Two battery packs and a 6 kg load ride on this plate, the deck of a quadcopter: 80 N in a hover, 160 N at peak thrust, spread over y = ±60. Please keep it light. Positions in mm from the centre, x sideways and y aft:

- Posts with M3 threads under it at (±24, ±167), (±24, ±64) and (±56, ±60.5).
- 20 mm straps at y = -40, 0 and 40, along both sides and the middle.
- Battery plugs, 21.5 × 10.5 mm, standing above it at (±13.5, 150) on leads from below. The deck must lift off over them.
- Camera plates below, 2 mm thick, with 10 mm tabs at (±11, -154.5).
- A 14 mm lens at the nose that reaches y = -168 and tilts up 30 degrees.
- An antenna about 10 mm thick that crosses the deck's height near y = 175.
- Heat sink fins 1.5 mm below, over x = ±44 and y = ±25.

Propellers of 165 mm radius turn about (±210, ±210). We need 1,000 a year.

A light deck with many openings is a routing job: phenolic laminate, 2.5 mm thick.

The load sits on a 121 mm span between posts. Taken as simply propped, the moment is 160 × 121 / 8 = 2,420 N mm. Across the strap slots 112 mm of width remains, so the stress is 21 MPa. Sag is the weaker point: up to 3.6 mm at 7 GPa, against 1.5 mm to the fins. Bolted ends and stiff packs should reduce it, but this must be tested under load.

The outline steps from 124 mm wide at the packs to 58 mm at the ends, clear of the propellers. Both ends are hollowed to a 28 mm radius, 10 mm deep, for lens and antenna. The nearest post holes keep 3.6 mm of wall to the hollows and 3.4 mm to the outer edge.

The plug windows are 1 mm larger than the plugs, so the deck lifts off over them. Strap slots are 24 mm long. Screw holes have their lead-in on top.

The straps at y = 0 pass under the deck, over the fins. A strap about 2 mm thick doesn't fit into 1.5 mm, and would rub on hot metal. So I ask the heat sink's designer to cut the fins 4.5 mm lower over y = ±12, the full length of the slots. That leaves 6 mm there, for 2 mm of strap and up to 3.6 mm of sag. The deck's own shape stays the same, but no strap may go through its slots at y = 0 until the fins are cut.

The part in FreeCAD (millimetres):

```python
"""Top plate."""

import math

import FreeCAD as App
import Part
from FreeCAD import Vector

M3_CLEAR = 3.2
LEAD_IN = 0.3
TOP_T = 2.5
PLATE_CORNERS = [(62, 70, 5), (40, 78, 12), (40, 129, 4), (29, 140, 4), (29, 172, 5)]
NOTCH_R, NOTCH_Y = 28, 190  # the top plate's hollow ends, over lens and antenna
END_POST, INNER_POST, DECK_POST = (24, 167), (24, 64), (56, 60.5)
STRAP_SLOT, STRAP_PITCH = 24, 40  # for 20 mm battery straps
SIDE_SLOT_X, SIDE_SLOT_W, MID_SLOT_W = 56.5, 3.5, 5
BAY_SLOT_AT, BAY_SLOT_L, BAY_SLOT_W = (32, 100), 58, 4
WIRE_PORT = [(5, 66, 1.2), (20, 73, 1.2), (9, 76, 1.2)]
NOSE_SLOT_YS, NOSE_SLOT_L, NOSE_SLOT_W = (-134.5, -122.5), 10, 2.5
NOSE_HOLE_AT, NOSE_HOLE_D = (19, -126), 2.5
CAMERA_W = 20
CHEEK_T = 2
TAB_Y = -154.5
TAB_L = 10
TAB_PLAY = 0.1
SLOT_RELIEF = 1.7
PLUG_AT = (13.5, 150)
PLUG_SIZE = (21.5, 10.5, 33)
PLUG_WINDOW = (PLUG_SIZE[0] + 1, PLUG_SIZE[1] + 1, 1.6)  # the top plate lifts off over the plugs
QUARTERS = [(1, 1), (-1, 1), (-1, -1), (1, -1)]
UP = Vector(0, 0, TOP_T)


def four(x, y):
    return [(sx * x, sy * y) for sx, sy in QUARTERS]


def pair(x, y):
    return [(x, y), (-x, y)]


BODY_POSTS = four(*END_POST) + four(*INNER_POST)
POSTS = BODY_POSTS + four(*DECK_POST)
CHEEK_X = (CAMERA_W + CHEEK_T) / 2


def rounded(corners):
    """A face through corners (x, y, radius)."""
    points = [Vector(x, y, 0) for x, y, _ in corners]
    arcs = []
    for i, (_, _, radius) in enumerate(corners):
        p = points[i]
        back = (points[i - 1] - p).normalize()
        ahead = (points[(i + 1) % len(points)] - p).normalize()
        half = back.getAngle(ahead) / 2
        reach = radius / math.tan(half)
        middle = (back + ahead).normalize() * (radius / math.sin(half) - radius)
        arcs.append((p + back * reach, p + middle, p + ahead * reach))
    edges = []
    for arc, following in zip(arcs, arcs[1:] + arcs[:1]):
        edges.append(Part.Arc(*arc).toShape())
        edges.append(Part.makeLine(arc[2], following[0]))
    return Part.Face(Part.Wire(edges))


def all_round(quarter):
    """The corners of an outline that is the same left and right, fore and aft."""
    return [(sx * x, sy * y, r) for sx, sy in QUARTERS for x, y, r in quarter[::sx * sy]]


def slot(x, y, length, width, angle=0):
    """A round-ended slot, length over all, centred on (x, y)."""
    r = width / 2
    c = length / 2 - r
    face = Part.Face(Part.Wire([
        Part.makeLine(Vector(-c, -r, 0), Vector(c, -r, 0)),
        Part.Arc(Vector(c, -r, 0), Vector(c + r, 0, 0), Vector(c, r, 0)).toShape(),
        Part.makeLine(Vector(c, r, 0), Vector(-c, r, 0)),
        Part.Arc(Vector(-c, r, 0), Vector(-c - r, 0, 0), Vector(-c, -r, 0)).toShape(),
    ]))
    face.rotate(Vector(0, 0, 0), Vector(0, 0, 1), angle)
    face.translate(Vector(x, y, 0))
    return face


def tab_slot(x, y):
    """A camera plate's slot, with round reliefs at the sides of its four corners."""
    w = (CHEEK_T + TAB_PLAY) / 2
    h = (TAB_L + TAB_PLAY) / 2
    r = SLOT_RELIEF / 2

    def at(dx, dy):
        return Vector(x + dx, y + dy, 0)

    return Part.Face(Part.Wire([
        Part.makeLine(at(-w, -h), at(w, -h)),
        Part.Arc(at(w, -h), at(w + r, -h + r), at(w, -h + 2 * r)).toShape(),
        Part.makeLine(at(w, -h + 2 * r), at(w, h - 2 * r)),
        Part.Arc(at(w, h - 2 * r), at(w + r, h - r), at(w, h)).toShape(),
        Part.makeLine(at(w, h), at(-w, h)),
        Part.Arc(at(-w, h), at(-w - r, h - r), at(-w, h - 2 * r)).toShape(),
        Part.makeLine(at(-w, h - 2 * r), at(-w, -h + 2 * r)),
        Part.Arc(at(-w, -h + 2 * r), at(-w - r, -h + r), at(-w, -h)).toShape(),
    ]))


def lead_in_hole(x, y, d):
    """A through hole whose mouth is chamfered for the screw."""
    depth = TOP_T - LEAD_IN
    hole = Part.makeCylinder(d / 2, depth, Vector(x, y, 0))
    mouth = Part.makeCone(d / 2, d / 2 + LEAD_IN, LEAD_IN, Vector(x, y, depth))
    return hole.fuse(mouth)


def plate_outline():
    """The outline with the side strap slots, the long bay slots, and the camera plates' slots, dog-boned so that the tabs bear on flat ends."""
    outline = rounded(all_round(PLATE_CORNERS)).extrude(UP)
    slots = [slot(x, y, STRAP_SLOT, SIDE_SLOT_W, 90)
             for x in (-SIDE_SLOT_X, SIDE_SLOT_X) for y in (-STRAP_PITCH, 0, STRAP_PITCH)]
    slots += [slot(x, y, BAY_SLOT_L, BAY_SLOT_W, 90) for x, y in four(*BAY_SLOT_AT)]
    slots += [tab_slot(x, y) for x, y in pair(CHEEK_X, TAB_Y)]
    return outline.cut([s.extrude(UP) for s in slots])


outline = plate_outline()
ports = [rounded([(sx * x, sy * y, r) for x, y, r in WIRE_PORT]) for sx, sy in QUARTERS]
mid_slots = [slot(0, y, STRAP_SLOT, MID_SLOT_W, 90) for y in (-STRAP_PITCH, 0, STRAP_PITCH)]
nose_slots = [slot(0, y, NOSE_SLOT_L, NOSE_SLOT_W) for y in NOSE_SLOT_YS]
window_l, window_w, window_r = PLUG_WINDOW
windows = [
    rounded([(x + sx * window_l / 2, y + sy * window_w / 2, window_r) for sx, sy in QUARTERS])
    for x, y in pair(*PLUG_AT)
]

cuts = [face.extrude(UP) for face in ports + mid_slots + nose_slots + windows]
cuts += [Part.makeCylinder(NOTCH_R, TOP_T, Vector(0, y, 0)) for y in (NOTCH_Y, -NOTCH_Y)]
cuts += [Part.makeCylinder(NOSE_HOLE_D / 2, TOP_T, Vector(x, y, 0)) for x, y in pair(*NOSE_HOLE_AT)]
cuts += [lead_in_hole(x, y, M3_CLEAR) for x, y in POSTS]
plate = outline.cut(cuts).removeSplitter()

result = plate
Part.show(result)
```
